On a server power supply's case, this part closes the near side after the wiring is plugged in, and must lie flush with its neighbours at 42.5 mm from the centre line. With x from the case's front edge and z from its underside, the base's wall ends at z 14; behind it a lap, 1 mm further in, rises to z 20, and to z 25 round an M3 thread at x 223, z 19.5. The front frame has M3 threads at x 6, z 19.5 and 62, and an open corner slot from z 36 to 51. The cover's skirt comes down to z 69.5 and needs an M3 thread behind it at x 216, z 74.3. At x 130 the skirt has a hook 4 mm wide, which comes down to z 72.7, 2.3 mm in from the skirt's face, and needs an edge to drop behind. The rear panel's skin starts at x 224.8, but leaves room to x 231.3 below z 25.3. The case's screws are M3 x 4 with undercut countersunk heads for thin sheet, 5.6 mm wide and 0.7 mm high. The panel is fitted by hand, 60,000 times a year, and its long lower edge must not bulge, since the case slides in a bay with 0.5 mm to spare on each side.

A flat lower edge with two screws would do, but for the 217 mm between them. There I lance a hook 7 mm wide out of the sheet at x 104.5. It drops behind the base's lap and holds the edge in without another screw.

The hook sets the way the panel goes on: in from the side, 5 mm high, then down. The front tab follows the same path. It is 8.7 mm high, so it can slide down inside the 15 mm slot, and it closes the lower part of the frame's open corner.

The material is 1 mm galvanised steel, stamped in a progressive die. Along the top the sheet steps in by 1 mm and runs up behind the cover's skirt to z 74.5, so the cover's hook drops 1.8 mm behind its edge. An ear there carries the tapped collar at x 216. At the lower rear the panel runs on to x 231, which leaves metal round the countersink at x 223. All three countersinks are 5.6 mm wide, so the heads lie flush.

CAD program (CadQuery, mm):

```python
"""Side panel."""

import math
import cadquery as cq

WIDTH = 85
HEIGHT = 86
T, BEND_R = 1.0, 1.0  # sheet, inside radius of its bends
CORNER = T + BEND_R
SIDE = WIDTH / 2  # outside of the skins
INNER = SIDE - T  # outside of the flanges and laps behind them
LOW_SEAM, HIGH_SEAM, GAP = 14, 69.5, 0.3
JOGGLE_ANGLE, JOGGLE_HIGH = 30, 2.6  # a lap steps in by one sheet
RELIEF = 1.2  # slits at the ends of laps
HIGH_LAP = 74.5
EAR = 5.5
PANEL_LAP_X = (14, 224)
PANEL_EAR_X = 231
PANEL_EAR_Z = 25
LANCE_LENGTH, LANCE_STEP = 7.5, 2.3
PANEL_LANCE = (104.5, 20.7, 7)
SINK_D, SINK_HOLE = 5.6, 4.2  # countersinks for M3
COLLAR_HIGH = 1.1  # all that the sheet gives: four turns of M3
FRONT_X, SKIRT_Z, WAIST_Z = 6, 74.3, 19.5
SKIRT_REAR = (216, SKIRT_Z)
WALL_FRONT = [(FRONT_X, 62), (FRONT_X, WAIST_Z)]
PANEL_REAR = (223, WAIST_Z)
FACE = -T  # outside of the front frame
HOOK_Z = (36.3, 45)
HOOK_Y = -38.7


def on_side(sheet, y=SIDE):
    """Workplane on the near side, with z pointing out of the case."""
    return sheet.copyWorkplane(cq.Workplane("XZ", origin=(0, -y, 0)))


def edge_at(*point):
    return cq.selectors.NearestToPointSelector(point)


def block(x, y, z):
    """A box between two values on each axis."""
    size = [b - a for a, b in (x, y, z)]
    return cq.Workplane("XY").box(*size, centered=False).translate((x[0], y[0], z[0]))


def slit(x, z):
    """Room cut through the side's skin and lap."""
    return block(x, (-SIDE - 1, -INNER + T + 0.1), z)


start, end = PANEL_LAP_X
bottom, top, skin = LOW_SEAM + GAP, HIGH_SEAM - GAP, (-SIDE, -INNER)

# The skin steps in behind its neighbour at the seam
run = T / math.tan(math.radians(JOGGLE_ANGLE))
low = top - (JOGGLE_HIGH + run) / 2
high = low + run
miter = T / 2 * math.tan(math.radians(JOGGLE_ANGLE / 2))
middle = (start + end) / 2
panel = (
    cq.Workplane("YZ", origin=(start, 0, 0))
    .polyline([
        (-SIDE, bottom), (-SIDE, low + miter), (-INNER, high + miter), (-INNER, SKIRT_Z + EAR),
        (-INNER + T, SKIRT_Z + EAR), (-INNER + T, high - miter), (-INNER, low - miter), (-INNER, bottom),
    ])
    .close()
    .extrude(end - start)
    .edges(edge_at(middle, -SIDE, low + miter) + edge_at(middle, -INNER + T, high - miter))
    .fillet(CORNER)
    .edges(edge_at(middle, -INNER, low - miter) + edge_at(middle, -INNER, high + miter))
    .fillet(BEND_R)
)

# hooks round the frame's corner
hook_middle = sum(HOOK_Z) / 2
hook = (
    cq.Workplane("XY", origin=(0, 0, HOOK_Z[0]))
    .polyline([(4, -SIDE), (FACE, -SIDE), (FACE, HOOK_Y), (FACE + T, HOOK_Y), (FACE + T, -INNER), (4, -INNER)])
    .close()
    .extrude(HOOK_Z[1] - HOOK_Z[0])
    .edges(edge_at(FACE, -SIDE, hook_middle))
    .fillet(CORNER)
    .edges(edge_at(FACE + T, -INNER, hook_middle))
    .fillet(BEND_R)
)

panel = (
    panel
    .union(block((0, start), skin, (bottom, top)))
    .union(block((end, PANEL_EAR_X), skin, (bottom, PANEL_EAR_Z)))
    .cut(slit((start, SKIRT_REAR[0] - EAR), (HIGH_LAP, HEIGHT)))
    .cut(slit((start - RELIEF, start), (top - JOGGLE_HIGH - T / 2, top)))
    .cut(slit((0, CORNER - T / 2), (HOOK_Z[0] - RELIEF, HOOK_Z[1] + RELIEF)))
    .union(hook)
)

# Countersinks, extruded collars tapped M3, and lanced hooks
panel = on_side(panel).pushPoints(WALL_FRONT + [PANEL_REAR]).cskHole(SINK_HOLE, SINK_D, 90)
panel = on_side(panel, INNER).pushPoints([SKIRT_REAR]).circle((3 + T) / 2).extrude(-(T + COLLAR_HIGH))
panel = on_side(panel, INNER).pushPoints([SKIRT_REAR]).hole(3)

lance_x, lance_z, width = PANEL_LANCE
root, knee = LANCE_LENGTH / 2, T / 2 * math.tan(math.radians(22.5))
tip = -root + (math.sqrt(2) - 1) * LANCE_STEP
panel = on_side(panel).pushPoints([(lance_x, lance_z)]).rect(width, LANCE_LENGTH).cutBlind(-T)
lance = (
    cq.Workplane(cq.Plane(origin=(lance_x, -SIDE, lance_z), xDir=(0, 0, 1), normal=(1, 0, 0)))
    .polyline([
        (root + knee, 0), (root - knee, 0), (root - LANCE_STEP - knee, -LANCE_STEP), (tip, -LANCE_STEP),
        (tip, -LANCE_STEP - T), (root - LANCE_STEP + knee, -LANCE_STEP - T), (root + knee, -T),
    ])
    .close()
    .extrude(width / 2, both=True)
)

result = panel.union(lance)
```
